In the upper jaw of a tying tool, tape 11 mm wide must be held for a catch finger, pulled taut over a blade, and the jaw centred on the magazine below. The datum is an M3 cross screw: the jaw's walls stand 12 mm apart and end 4.3 mm below it, and a clinching block 10.2 mm wide sits between them with its front face 4.9 mm ahead. The screw is 8 mm long, comes through the near wall and ends in the block's thread. With the jaws shut, the blade's front face is 3.6 to 3.9 mm ahead and its tips 4.6 mm below, up to 0.5 mm of tape passes before it, and the magazine's guide offers an opening 13 mm wide from 5.3 to 14.4 mm below. The finger, 1.2 mm thick, presses from the front with about 4 N, 5 to 7 mm below the screw; 60,000 a year, oiled, in dew and dust.

One stamping can wrap the block and reach down in front of it. It is DC01, 0.8 mm thick, nickel plated, from a progressive die. Two flanges with 3.2 mm holes lie beside the block. The cross screw clamps the near one between wall and block and ends 4.6 mm short of the far one, whose hole stays empty. The U is 11.9 mm wide, so it slips between the jaw's walls.

Below those walls the front widens into a tongue of 12.6 mm, which fits the 13 mm guide with 0.2 mm a side and so centres the jaw. Its end tapers by 0.6 mm a side to find the opening. It reaches 10.5 mm below the screw, 5.9 mm past the blade's tips, and so draws the tape down over the teeth. About 1 mm stays free between tongue and blade for two layers of tape.

A window of 3 x 4.1 mm lets the finger kink the tape into the sheet, which holds better than a flat pinch at 4 N.

The part in CadQuery (millimetres):

```python
"""Tape support. The cross screw's axis lies at x = -139.5, z = 9.3, not at the origin; x runs to the rear, z up, and the near wall is on the -Y side."""

import cadquery as cq

T = 1.5
ARM_W = 15
CLINCH_X = -139.5
CLINCH_SCREW_Z = 9.3
JAW_Z = 5
CLINCH_REAR = -136.4
SUPPORT_T, SUPPORT_X, SUPPORT_TIP = 0.8, -145.2, -1.2  # both layers of tape pass between it and the blade
TONGUE_W, TONGUE_LEAD = 12.6, (0.6, 1.8)  # a close fit in the guide holder, and the taper that leads it in
JAW_FIT = 0.1  # support and clincher are screwed to the near wall, and each has this room on the far side


def mirrored(points):
    return points + [(-x, z) for x, z in reversed(points)]


def block(x, y_min, y_max, radius):
    """A block from x to the rear of the clincher, with its upright front edges rounded."""
    return (
        cq.Workplane("XY", origin=(x, y_min, JAW_Z + 0.5))
        .box(CLINCH_REAR - x, y_max - y_min, 2 * (CLINCH_SCREW_Z - JAW_Z - 0.5), centered=False)
        .edges("|Z and <X")
        .fillet(radius)
    )


wall = ARM_W / 2 - T - SUPPORT_T / 2
flat = wall - JAW_FIT - SUPPORT_T

# bent sheet
support = block(SUPPORT_X, -wall - SUPPORT_T / 2, wall - JAW_FIT + SUPPORT_T / 2, SUPPORT_T * 1.5).cut(
    block(SUPPORT_X + SUPPORT_T, -wall + SUPPORT_T / 2, wall - JAW_FIT - SUPPORT_T / 2, SUPPORT_T / 2)
)

# tongue that centres the head in the guide holder and pulls the tape taut over the blade
tongue = (
    cq.Workplane("YZ", origin=(SUPPORT_X, 0, 0))
    .polyline(mirrored([(flat, JAW_Z + 1), (flat, JAW_Z - 0.6), (TONGUE_W / 2, 3), (TONGUE_W / 2, SUPPORT_TIP + TONGUE_LEAD[1]),
                        (TONGUE_W / 2 - TONGUE_LEAD[0], SUPPORT_TIP)]))
    .close()
    .extrude(SUPPORT_T)
    .edges("|X").edges(">>Z[-2]").fillet(0.5)
    .edges("|X").edges(">>Z[0] or >>Z[1] or >>Z[2]").fillet(1)
)

# the catch kinks the tape into this groove
groove = (
    cq.Workplane("YZ", origin=(SUPPORT_X, 0, 0))
    .center(0, 3.15)
    .rect(3, 4.1)
    .extrude(SUPPORT_T)
    .edges("|X")
    .fillet(0.8)
)

bore = cq.Workplane("XZ").moveTo(CLINCH_X, CLINCH_SCREW_Z).circle(3.2 / 2).extrude(20, both=True)

result = support.union(tongue).cut(groove).cut(bore)
```
